We need a lid for the underside of a small outdoor servo, splash-proof and removable; 5,000 a year. Take the centre of the servo's underside as datum, z up, in mm; nothing may hang below z 0.

The aluminium case ends at z 3, 40 x 20 with R1.7 corners. Its mouth is 37.3 x 17.3 with slanted corners that pass inside the screws. Round the mouth is a rebate 0.52 high for a 0.7 cord O-ring. Four M2 x 5 screws at (±17.3, ±7.75) have heads 3.8 across and 2 high, each over a 2 x 0.4 O-ring.

A circuit board lies with its underside at z 4, with parts hanging from it. A foam pad presses it down at x 9.4, and it needs support there near its long edges, which lie at y ±8.45. A rubber cable entry fills a notch 6 wide in the case's end wall at +x; the notch is open at z 3, and the lid must close it. The entry's inner flange lies at x 17.15 to 18.65, from z 4 up; its outer flange, beyond x 20, reaches down to z 2.75.

The lid has to seal, locate itself and hold up one end of a board. I mould it in PA6-GF30, with 1° of draft on the outer walls and in the hollow. The lip's outside, the screw recesses and holes, and the rests have none, but are at most 2.6 mm high.

A lip 0.85 mm high enters the case's mouth with 0.15 mm of play a side. It carries the stretched O-ring into the rebate and stays 0.15 mm below the cable entry's inner flange. The flat rim outside the lip closes the cable's notch. Inside, the floor is 1.4 mm thick, which leaves 2.6 mm for the parts under the board.

Two rests, each 4 mm long, rise from the floor to z 4 at x 9.4, so the foam clamps the board instead of bending it.

The screw heads sit in open corner recesses 2 mm deep, flush with the underside. That leaves a 1 mm flange, and only 0.69 mm where the small O-rings are sunk 0.31 mm. The sinking squeezes their 0.4 mm cord by 22%.

The part in FreeCAD (millimetres):

```python
"""Bottom cover."""

import math
import FreeCAD as App
import Part
from FreeCAD import Vector

LENGTH, WIDTH, CORNER_R = 40, 20, 1.7
LOWER_SEAM = 3
DRAFT = 0.5
SCREW_X, SCREW_Y = 17.3, 7.75
SCREW_CLEAR = 2.25
HEAD_H = 2
RECESS_R = 2.05
SCREW_RING_SEAT_D = 2.95
SCREW_RING_SEAT_H = 0.31
CORNER_SCREWS = [(sx * SCREW_X, sy * SCREW_Y) for sx in (-1, 1) for sy in (-1, 1)]
SEAL_X, SEAL_Y, SEAL_TO_SCREW, SEAL_R = 19.1, 9.1, 1.8, 3.7
GLAND_W = 0.9
LIP_PLAY = 0.15
INSIDE_R = 0.4
LEAD_IN = 0.3
BOTTOM_CHAMFER = 0.6
FLOOR_T, LIP_W, LIP_H = 1.4, 0.8, 0.85
REST_L = 4  # the lip rises to the board on both sides of the foam pad
BOARD_Z = 4
FOAM_X = 9.4
MOUTH_INSET = GLAND_W / 2
LIP_INSET = MOUTH_INSET + LIP_PLAY


def edges_at(part, z):
    return [e for e in part.Edges if all(abs(v.Z - z) < 1e-4 for v in e.Vertexes)]


def draft_inset(depth):
    return depth * math.tan(math.radians(2 * DRAFT))


def rounded_polygon(corners, z):
    """A polygon from (x, y, radius) corners."""
    arcs = []
    for i, (x, y, radius) in enumerate(corners):
        corner = Vector(x, y, z)
        before = Vector(corners[i - 1][0], corners[i - 1][1], z) - corner
        after_x, after_y, _ = corners[(i + 1) % len(corners)]
        after = Vector(after_x, after_y, z) - corner
        half_angle = before.getAngle(after) / 2
        before.normalize()
        after.normalize()
        inward = before + after
        inward.normalize()
        tangent = radius / math.tan(half_angle)
        arcs.append((
            corner + before * tangent,
            corner + inward * (radius / math.sin(half_angle) - radius),
            corner + after * tangent,
        ))
    edges = []
    for i, (start, middle, end) in enumerate(arcs):
        edges.append(Part.Arc(start, middle, end).toShape())
        edges.append(Part.LineSegment(end, arcs[(i + 1) % len(arcs)][0]).toShape())
    return Part.Wire(edges)


def rounded_rectangle(length, width, radius, z, x=0, y=0):
    """A rounded rectangle centred on (x, y)."""
    signs = [(1, -1), (1, 1), (-1, 1), (-1, -1)]
    return rounded_polygon([(x + sx * length / 2, y + sy * width / 2, radius) for sx, sy in signs], z)


def seal_outline(inset, z):
    """The seal line, moved inward by inset: an octagon that passes inside the corner screws."""
    x, y, keep, radius = SEAL_X - inset, SEAL_Y - inset, SEAL_TO_SCREW + inset, SEAL_R - inset
    slant = SCREW_X + SCREW_Y - keep * math.sqrt(2)
    half = [(x, slant - x, radius), (slant - y, y, radius), (y - slant, y, radius), (-x, slant - x, radius)]
    return rounded_polygon(half + [(u, -v, r) for u, v, r in reversed(half)], z)


def screw_recesses(radius):
    """Open pockets round the screw heads."""
    reach = 4 * radius
    pockets = []
    for x, y in CORNER_SCREWS:
        cx = x + math.copysign(reach / 2 - radius, x)
        cy = y + math.copysign(reach / 2 - radius, y)
        outline = rounded_rectangle(reach, reach, radius, 0, cx, cy)
        pockets.append(Part.Face(outline).extrude(Vector(0, 0, HEAD_H)))
    return pockets


def bottom_cover_skin():
    """The bottom cover's outside."""
    inset = draft_inset(LOWER_SEAM)
    skin = Part.makeLoft([
        rounded_rectangle(LENGTH - 2 * inset, WIDTH - 2 * inset, CORNER_R - inset, 0),
        rounded_rectangle(LENGTH, WIDTH, CORNER_R, LOWER_SEAM),
    ], True, True)
    skin = skin.makeChamfer(BOTTOM_CHAMFER, edges_at(skin, 0))
    skin = skin.cut(screw_recesses(RECESS_R))
    seats = [Part.makeCylinder(SCREW_RING_SEAT_D / 2, SCREW_RING_SEAT_H, Vector(x, y, HEAD_H)) for x, y in CORNER_SCREWS]
    return skin.cut(seats)


cover = bottom_cover_skin()

# the lip carries the stretched O-ring into the middle case's rebate
lip_top = LOWER_SEAM + LIP_H
lip = Part.Face(seal_outline(LIP_INSET, LOWER_SEAM)).extrude(Vector(0, 0, LIP_H))
lip = lip.makeChamfer(LEAD_IN, edges_at(lip, lip_top))
cover = cover.fuse(lip).removeSplitter()

# the inside, with its floor edge rounded
inside = Part.makeLoft([
    seal_outline(LIP_INSET + LIP_W + draft_inset(lip_top - FLOOR_T), FLOOR_T),
    seal_outline(LIP_INSET + LIP_W, lip_top),
], True, True)
inside = inside.makeFillet(INSIDE_R, edges_at(inside, FLOOR_T))
cover = cover.cut(inside)

# two rests for the board's free end
rests = []
for side in (-1, 1):
    y = side * (SEAL_Y - LIP_INSET - LEAD_IN - LIP_W / 2)
    corner = Vector(FOAM_X - REST_L / 2, y - LIP_W / 2, FLOOR_T)
    rests.append(Part.makeBox(REST_L, LIP_W, BOARD_Z - FLOOR_T, corner))
cover = cover.multiFuse(rests).removeSplitter()

holes = [Part.makeCylinder(SCREW_CLEAR / 2, LOWER_SEAM - HEAD_H, Vector(x, y, HEAD_H)) for x, y in CORNER_SCREWS]
cover = cover.cut(holes)

result = cover
Part.show(result)
```
